Where the forearm of a worn extra arm meets its wrist there is a visible joint line, and we want it dressed like a bandage.

Distances run from the elbow, angles from the front of the limb toward the top. The forearm is eight-sided, about 63 mm across flats at its end at 200 mm, and covered in glossy black tape. The wrist piece carries on from there. At 230 mm it is 60 mm high but only 48 mm deep. The wrist's hinge pin crosses the middle of the limb at 230 mm and leans back 15°, so its upper end, where it is punched out, opens on the top at about 222 mm. In front of the pin the wrist piece is notched from about 220 mm on, and the hand swings into this notch as it bends. A bracket for a second hand stands on the front, below 0°.

There is no load beyond handling. A further strip will later be stuck over the front edge. The dressing should be white and is for indoor use. Ten a year.

This is a cover, so it has to stick, follow a curve and keep out of the way of moving things. White cloth tape, 0.5 mm thick, does the first two. The third hangs on the outline. It is cut flat and curved to the limb.

It starts at 159 mm, which gives up to 41 mm of hold on the forearm before the joint line, and ends at 218 mm, which is short of the upper end of the hinge pin. Round the limb it runs from 9° to 118°, so it stays above the bracket.

The wrist gets shallower toward the pin but keeps its height. The far end of the patch therefore covers only the upper side, from 52° to 118°. Nearer the front the tape bridges a small hollow and has to be pressed down by hand. The outline is irregular, as a hand-laid bandage would be.

The notch and the pin set the far end. A patch that ran on to 229 mm would hang up to 9 mm over the notch in front of the pin, sticky side down and about 2 mm above the bent hand, so that a press of the thumb would stick the two together; it would also cover the pin's way out. At 218 mm the tape ends 2 mm short of the notch and 4 mm short of the middle of the pin's hole, which still leaves 18 mm of hold on the wrist piece. The later strip must end at 218 mm too.

The model, in CadQuery:

```python
"""Wrist wrap."""

import math
import cadquery as cq


class Limb:
    """A tapered eight-sided card tube: where it starts and ends, its half width there, and the radius of its folds."""

    def __init__(self, start, end, half_start, half_end, fold):
        self.start = start
        self.end = end
        self.half_start = half_start
        self.half_end = half_end
        self.fold = fold

    def half(self, x):
        return self.half_start + (self.half_end - self.half_start) * (x - self.start) / (self.end - self.start)


TAPE = 0.5
FACETS = 8
FORE = Limb(32, 200, 36.5, 30.5, 26)
PATCH_LAYER = 2 * TAPE
WRIST_WRAP = [(159, 32), (180, 9), (198, 23), (212, 27), (218, 52), (218, 118), (176, 118), (171, 78)]  # it ends short of the hand's notch and the pin's way out


def corners(half):
    """The corners of the tube's section, with flats square to the axes at the half width."""
    radius = half / math.cos(math.pi / FACETS)
    turns = [(2 * i + 1) * math.pi / FACETS for i in range(FACETS)]
    return [(radius * math.cos(a), radius * math.sin(a)) for a in turns]


def tube(limb, start, end, grow):
    """The limb's solid, grown outward from the outside of its card."""
    return (
        cq.Workplane("YZ", origin=(start, 0, 0))
        .polyline(corners(limb.half(start) + grow))
        .close()
        .workplane(offset=end - start)
        .polyline(corners(limb.half(end) + grow))
        .close()
        .loft(ruled=True)
        .edges()
        .filter(lambda e: start + 1 < e.Center().x < end - 1)
        .fillet(limb.fold + grow)
    )


limb = FORE
layer = PATCH_LAYER
outline = WRIST_WRAP
thick = TAPE

places, angles = zip(*outline)
middle, start, end = (min(angles) + max(angles)) / 2, min(places) - 1, max(places) + 1


def section(depth):
    """The outline as seen from the limb's axis, at a depth along the fan."""
    return [(x, depth * math.tan(math.radians(a - middle))) for x, a in outline]


fan = (
    cq.Workplane("XZ")
    .transformed(rotate=(-middle, 0, 0))
    .workplane(offset=5)
    .polyline(section(5))
    .close()
    .workplane(offset=60 - 5)
    .polyline(section(60))
    .close()
    .loft(ruled=True)
)
patch = (
    tube(limb, start, end, layer + thick)
    .cut(tube(limb, start - 1, end + 1, layer))
    .intersect(fan)
)

result = patch
```
